We need the removable rear wall of a robot base's connector box; 400 a year. Take the middle of its bottom edge as origin, y across and z up, in mm.

The box face is 162 wide at the bottom, 154 at the top and 195 high, with R28 top corners. It has M4 threads at y = ±71, z = 14, 90 and 165, and a rubber seal lies between.

A heavy-duty connector mounts outside, centred at z = 50. Its insert is 78 × 32 and its four M4 screws stand on 103 × 32. Inside, a small battery shelf hangs from two M3 screws at y = ±12, z = 116.

The connector is latched and pulled by hand. It carries 220 V, so the wall must be earthed to the box. Both fittings go on at the bench, and the inside can't be reached once the wall is on. Expect dust and coolant splash.

Everything here lies in one plane, so a flat plate is enough: S235 steel, 4 mm thick, laser-cut, then tapped in a jig and painted.

The thickness comes from the threads. Nuts behind the wall couldn't be held once it is closed, so the connector's four M4 and the shelf's two M3 screws go into the plate itself. At 4 mm, an M4 thread has 4 / 0.7 = 5.7 turns and an M3 thread 8. These six holes run right through the wall, so their screws go in with threadlocker, which also keeps the coolant out.

The connector window is 82 × 35, which leaves 2 mm at each end of the insert and 1.5 above and below. The outline follows the box face 0.3 mm inside its edge, so the plate doesn't stand proud if it sits slightly off. Six 4.5 mm holes take the screws into the box. They are spread up both sides to press the seal along its height. Rubber and paint insulate the plate from the box, so one of these screws has a toothed washer under its head, which bites through the paint and earths the plate.

CAD program (build123d, mm):

```python
"""Connector panel, drawn flat: x is the brief's y, y is its z, and z runs from the outer face inward.
The origin lies on the bottom edge of the box face, 0.3 below the plate's own edge."""

import math
from build123d import *

DRAFT = 1.2
SLOPE = math.tan(math.radians(DRAFT))
PITCH = {3: 0.5, 4: 0.7, 5: 0.8, 6: 1, 8: 1.25, 10: 1.5, 12: 1.75, 36: 1.5}
CLEARANCE = {3: 3.4, 4: 4.5, 5: 5.5, 6: 6.6, 8: 9, 10: 11, 12: 14}
POINT = 140  # carbide drills
BOX_HALF = 81
BOX_H = 195
BOX_R = 28
SOCKET_Z, SOCKET_CUT, SOCKET_HOLES = 50, (82, 35), (103, 32)  # size 16B heavy-duty connector
PANEL_SCREW_Y, PANEL_SCREW_Z = 71, (14, 90, 165)
PANEL_T = 4
SHELF_Z = 100
SHELF_SCREW_Y, SHELF_SCREW_Z = 12, 16
UP = (0, 0, 1)


def grid(at, w, h):
    return [at * Pos(i * w / 2, j * h / 2, 0) for i, j in ((1, 1), (-1, 1), (-1, -1), (1, -1))]


HERE = Location()
FEATURES = []


def spun(profile, at=HERE):
    """A body of revolution about z from (r, z) corners; a third number rounds that corner."""
    with BuildPart() as part:
        with BuildSketch(Plane.XZ) as half:
            Polygon(*[p[:2] for p in profile], align=None)
            for p in profile:
                if len(p) > 2:
                    fillet(half.vertices().sort_by_distance((p[0], p[1], 0))[0], p[2])
        revolve(axis=Axis.Z)
    return at * part.part


def rounded(w, h, r, x=0, y=0):
    with BuildSketch() as shape:
        with Locations((x, y)):
            RectangleRounded(w, h, r) if r else Rectangle(w, h)
    return shape.sketch


def cut(kind, places, tool, **sizes):
    places = places if isinstance(places, list) else [places]
    add([p * tool for p in places], mode=Mode.SUBTRACT)
    FEATURES.append(dict(kind=kind, places=places, **sizes))


def point(d):
    return d / 2 / math.tan(math.radians(POINT / 2))


def tapped(places, m, depth, pitch=None, deep=None):
    pitch = pitch or PITCH[m]
    core, deep = round((m - pitch) * 10 + 0.01) / 10, deep or depth + 2 * pitch
    cut("tap", places, spun([(0, 0), (m / 2, 0), (m / 2, -depth), (core / 2, -depth), (core / 2, -deep), (0, -deep - point(core))]), d=m, depth=depth, pilot=core, drill=deep, pitch=pitch)


def outline(corners, r=0):
    with BuildSketch() as shape:
        Polygon(*[p[:2] for p in corners], align=None)
        for p in corners:
            if r or len(p) > 2:
                fillet(shape.vertices().sort_by_distance((p[0], p[1], 0))[0], p[2] if len(p) > 2 else r)
    return shape.sketch


def box_outline(inset=0, low=0):
    """The connector box seen from behind."""
    half, top, r = BOX_HALF - inset, BOX_H - inset, BOX_R - inset
    return outline([(-half + low * SLOPE, low), (half - low * SLOPE, low), (half - top * SLOPE, top, r), (-half + top * SLOPE, top, r)])


def pierced(shape, spots, d, less=None):
    with BuildSketch() as flat:
        add(shape)
        if less:
            add(less, mode=Mode.SUBTRACT)
        with Locations(*spots):
            Circle(d / 2, mode=Mode.SUBTRACT)
    return flat.sketch


PANEL_SPOTS = [(s * PANEL_SCREW_Y, z) for z in PANEL_SCREW_Z for s in (-1, 1)]


def panel_flat():
    return pierced(box_outline(0.3, 0.3), PANEL_SPOTS, CLEARANCE[4], rounded(*SOCKET_CUT, 3, 0, SOCKET_Z))


SOCKET_SCREWS = grid(Pos(0, SOCKET_Z, PANEL_T), *SOCKET_HOLES)
SHELF_SCREWS = [Pos(s * SHELF_SCREW_Y, SHELF_Z + SHELF_SCREW_Z, PANEL_T) for s in (-1, 1)]

with BuildPart() as panel:
    extrude(panel_flat(), amount=PANEL_T, dir=UP)
    tapped(SOCKET_SCREWS, 4, PANEL_T + 2)
    tapped(SHELF_SCREWS, 3, PANEL_T + 2)

result = panel.part
```
